Two horizontal shelves hold a worn prop to the forearm. The post stands between them, just in front of the arm, and keeps them apart.

Requirements, from a datum at the centre of the post's lower end:

- The gap between the shelves is 35 mm.
- A 3 × 30 wood screw enters from below at X −3, and another from above at X +3. Each passes through a 12 mm shelf first.
- The gloved forearm begins 7 mm behind the datum, and the post must not reach past that line. There is 20 mm free in front and 15 mm to each side.
- Up to about 35 N acts along its length when the wearer forces the prop.
- Dry use, against a knit sleeve.
- Ten a year.

35 N is nothing for a wooden bar: on 18 × 14 mm it makes 0.14 MPa. The screws set the section, not the load. I saw the post from a planed strip of pine and cut it to 35 mm.

Each screw reaches 18 mm into the post. Two of them need 36 mm in a 35 mm length, so on one axis their points would meet. At X −3 and +3 they pass side by side.

The pilots are 2 mm across and 18.5 mm deep, one in each end. With 18 mm of width, a 3 mm screw keeps 4.5 mm of wood to the nearer side. The 14 mm depth leaves 5.5 mm front and back, and puts the rear face just at the forearm line. The sleeve rubs on that face, so I ease its edges with sandpaper; left sharp, they would catch the knit.

The part in build123d (millimetres):

```python
"""Shelf post."""

import math
from collections import namedtuple
from build123d import *

SHELF_T = 12
Shelf = namedtuple("Shelf", "top width depth arm_w arm_d strap_from")
LOWER = Shelf(top=15, width=70, depth=82, arm_w=64, arm_d=52, strap_from=44)
UPPER = Shelf(top=62, width=62, depth=75, arm_w=56, arm_d=42, strap_from=36)
POST_W, POST_D = 18, 14
POST_H = UPPER.top - SHELF_T - LOWER.top
Screw = namedtuple("Screw", "d length pilot clear")
POST_SCREW, POST_SCREW_X = Screw(3, 30, 2, 3.2), 3  # one through each shelf, set apart so that their points pass
Bore = namedtuple("Bore", "at along d depth mouth")  # depth: of the full diameter; mouth: its countersink


def drill(bores):
    """Drills into the part that is being built; each hole ends in the point of a 118 degree drill."""
    low = (Align.CENTER, Align.CENTER, Align.MIN)
    for bore in bores:
        mouth, r = Plane(bore.at, z_dir=bore.along), bore.d / 2
        with Locations(mouth.offset(-2)):
            Cylinder(r, bore.depth + 2, align=low, mode=Mode.SUBTRACT)
        with Locations(mouth.offset(bore.depth)):
            Cone(r, 0, r / math.tan(math.radians(59)), align=low, mode=Mode.SUBTRACT)
        if bore.mouth:
            with Locations(mouth.offset(-1.5)):
                Cone(bore.mouth / 2 + 1.5, r / 2, (bore.mouth - r) / 2 + 1.5, align=low, mode=Mode.SUBTRACT)


def pilot(at, along, screw, depth, mouth=0):
    return Bore(Vector(at), Vector(along), screw.pilot, depth, mouth)


DOWN = (0, 0, -1)
UP = (0, 0, 1)
POST_BORES = [pilot(at, along, POST_SCREW, POST_SCREW.length - SHELF_T + 0.5) for at, along in (((-POST_SCREW_X, 0, 0), UP), ((POST_SCREW_X, 0, POST_H), DOWN))]

with BuildPart() as part:
    with BuildSketch():
        Rectangle(POST_W, POST_D)
    extrude(amount=POST_H)
    drill(POST_BORES)

result = part.part
```
